Inside a rocket-shaped quadcopter, a battery carrier slides in from the nose. You're designing the guide it slides in. Datum: centre of the body's lower end, z toward the nose.

The carrier's outline is x −21.6 to 20.4, y −20.2 to 21.8, with its corners cut to a radius of 27.3 mm about the body's axis; it must seat at z 21 and be steered up to about z 136. With its load it presses down with 20 N. The body, lowered over the guide later, has a bore of 59.2 mm at z 0 and 55.6 at z 143. It must go on one way round only: its hinge pocket, 17 wide, lies beyond x 20.9 from z 115 up.

The guide stands on a plate at z 2.5, with M2 screws from below at x ±16, y 5. Four more screw heads at x and y ±15.25 need a key from above. Air comes in through the ±y walls between x −14 and 14, z 4 to 18. Two 4 mm leads climb at x ±3.6, y 25.3, and a 4 mm loom at x 23.9, y −8; hold them. 300 a year.

The room between carrier and body is only a few millimetres, and it also has to hold cables. Thin walls with clips on their backs suit sintered nylon, which needs no tool.

Four staves guide the carrier with 0.4 mm of play. Each is a channel 30 mm wide with 1 mm walls, whose edges follow the body's tapered bore at 0.25 mm. So the body supports the staves, and they stay light.

Three staves rise to z 136. The one at +x ends at 104, under the hinge pocket; turn the body any other way and its pocket meets a tall stave.

The 2 mm floor has a window and four 4 mm holes for the key. Two legs, 2 mm thick at x ±16, carry it. They stand outside the air slots' span and take brass inserts for the screws.

Snap clips at z 55 and 92, bored 3.8 mm with a 3 mm mouth, grip both leads and the loom, and a grooved bridge on the +x leg lets the loom be tied against pulls.

CAD program (CadQuery, mm):

```python
"""Battery cage."""

import cadquery as cq

BODY_L = 143.4
OVERRUN = 1  # the bore is drawn this far past the body's lower end
BODY_R = 31
BODY_WALL = 1.4
SEAM_R = 29.2
BORE_R = SEAM_R - BODY_WALL  # at the rim
STACK_PITCH = 30.5  # standard flight stack, M3
PLATE_T = 2.5
PILOT_PLAY = 0.25
SLED_LEFT = -21.6
SLED_RIGHT = 20.4
SLED_FRONT = -20.2
SLED_BACK = 21.8
BAY_Z, FLOOR_T, FLOOR_WINDOW, BAY_PLAY = 21, 2, (24, 24, 4), 0.4
STAVE_W, STAVE_T, STAVE_TOP = 30, 1, 136
DUCT_TOP = 104  # only the +x stave, with the loom behind it, ends under the hinge's pocket: the body goes on one way round
CAGE_LEG_X, CAGE_LEG_W, CAGE_LEG_T, CAGE_SCREW_Y = 16, 22, 2, 5  # the legs stand clear of the vents
CLIP_ZS, CLIP_H, CLIP_WALL, CLIP_MOUTH = (55, 92), 6, 1.3, 3  # snap clips behind the staves grip the power leads and the loom
POWER_D = 4
RISER_Y = 25.3  # where the power leads run up behind the cage
LOOM_D = 4
LOOM_RISE = (23.9, -8)
XT60_PITCH = 7.2
INSERT_L = 4
CABLE_TIE_BUNDLE = 6.4  # across bridge and cable
BRIDGE_SPAN, BRIDGE_LEG = 3.2, 1.6


def square(half_x, half_y):
    return [(half_x, half_y), (-half_x, half_y), (-half_x, -half_y), (half_x, -half_y)]


def turned(points):
    """A solid of revolution from a polygon of (radius, height)."""
    return cq.Workplane("XZ").polyline(points).close().revolve(360, (0, 0, 0), (0, 1, 0))


def tie_bridge(cable_d):
    """A grooved bar on two legs; the tie goes round the bar and the cable in its groove."""
    r = CABLE_TIE_BUNDLE / 2
    half = BRIDGE_SPAN / 2 + BRIDGE_LEG
    groove = (
        cq.Workplane("XZ")
        .center(cable_d / 2 - 2 * r, 0)
        .slot2D(2 * r + cable_d, cable_d)
        .extrude(half, both=True)
    )
    legs = (
        cq.Workplane("XY", origin=(1, 0, 0))
        .rarray(1, BRIDGE_SPAN + BRIDGE_LEG, 1, 2)
        .box(8, BRIDGE_LEG, 5, centered=(False, True, True))
    )
    return cq.Workplane("XZ").circle(r).extrude(half, both=True).cut(groove).union(legs)


LOOM_TIES = [(22.3, -6, 9)]  # on the cage's +x leg


def body_bore(play):
    return turned([(0, -OVERRUN), (BODY_R - BODY_WALL - play, -OVERRUN), (BORE_R - play, BODY_L), (0, BODY_L)])


STACK_HOLES = square(STACK_PITCH / 2, STACK_PITCH / 2)
CAGE_SCREWS = [(side * CAGE_LEG_X, CAGE_SCREW_Y) for side in (1, -1)]


def sled_way(grow, z, height):
    """The sled's outline without its cut corners, that much larger all round."""
    return cq.Workplane("XY", origin=(SLED_LEFT - grow, SLED_FRONT - grow, z)).box(
        SLED_RIGHT - SLED_LEFT + 2 * grow, SLED_BACK - SLED_FRONT + 2 * grow, height, centered=False
    )


def cross(length, width, z, height):
    """Two bars across each other."""
    plane = cq.Workplane("XY", origin=(0, 0, z))
    return plane.rect(length, width).extrude(height).union(plane.rect(width, length).extrude(height))


def clip():
    """A snap clip round the z axis, with its mouth towards +x."""
    body = cq.Workplane("XY", origin=(-POWER_D / 2 - 0.5, 0, 0)).box(
        POWER_D + 0.2, POWER_D + 2 * CLIP_WALL, CLIP_H, centered=(False, True, False)
    )
    mouth = cq.Workplane("XY").box(POWER_D, CLIP_MOUTH, CLIP_H, centered=(False, True, False))
    return body.cut(cq.Workplane("XY").circle(POWER_D / 2 - 0.1).extrude(CLIP_H)).cut(mouth)


wide, duct = 2 * BODY_R, SLED_RIGHT + BAY_PLAY
floor_z = BAY_Z - FLOOR_T
stave_l = STAVE_TOP - floor_z

# each stave is a channel, whose edges bear on the body's bore
cage = (
    cross(wide, STAVE_W, floor_z, stave_l)
    .cut(cross(wide, STAVE_W - 2 * STAVE_T, floor_z, stave_l))
    .union(sled_way(BAY_PLAY + STAVE_T, floor_z, stave_l))
)
corners = (
    cq.Workplane("XY", origin=(0, 0, BAY_Z))
    .rarray(STAVE_W + BODY_R, STAVE_W + BODY_R, 2, 2)
    .rect(BODY_R, BODY_R)
    .extrude(STAVE_TOP)
)
cage = cage.cut(sled_way(BAY_PLAY, BAY_Z, STAVE_TOP)).cut(corners)

floor = cq.Workplane("XY", origin=(0, 0, floor_z))
window_x, window_y, window_r = FLOOR_WINDOW
cage = cage.cut(floor.rect(window_x, window_y).extrude(FLOOR_T).edges("|Z").fillet(window_r))
cage = cage.cut(floor.pushPoints(STACK_HOLES).circle(2).extrude(FLOOR_T))  # a long key reaches the stack's screws

cage = cage.cut(
    cq.Workplane("XY", origin=(duct, 0, DUCT_TOP)).box(wide, wide, STAVE_TOP, centered=(False, True, False))
)

for z in CLIP_ZS:
    for side in (1, -1):
        cage = cage.union(
            clip().rotate((0, 0, 0), (0, 0, 1), 90).translate((side * XT60_PITCH / 2, RISER_Y, z))
        )
    cage = cage.union(clip().translate((*LOOM_RISE, z)))

# legs
plate = cq.Workplane("XY", origin=(0, 0, PLATE_T))
leg_l = floor_z - PLATE_T
cage = cage.union(plate.rarray(2 * CAGE_LEG_X, 1, 2, 1).rect(CAGE_LEG_T, CAGE_LEG_W).extrude(leg_l))
cage = cage.union(plate.pushPoints(CAGE_SCREWS).circle(3).extrude(leg_l))
cage = cage.cut(plate.pushPoints(CAGE_SCREWS).circle(1.5).extrude(INSERT_L + 1))  # M2 inserts

for place in LOOM_TIES:
    cage = cage.union(
        tie_bridge(LOOM_D)
        .rotate((0, 0, 0), (0, 0, 1), 180)
        .rotate((0, 0, 0), (1, 0, 0), 90)
        .translate(place)
    )

result = cage.intersect(body_bore(PILOT_PLAY))
```
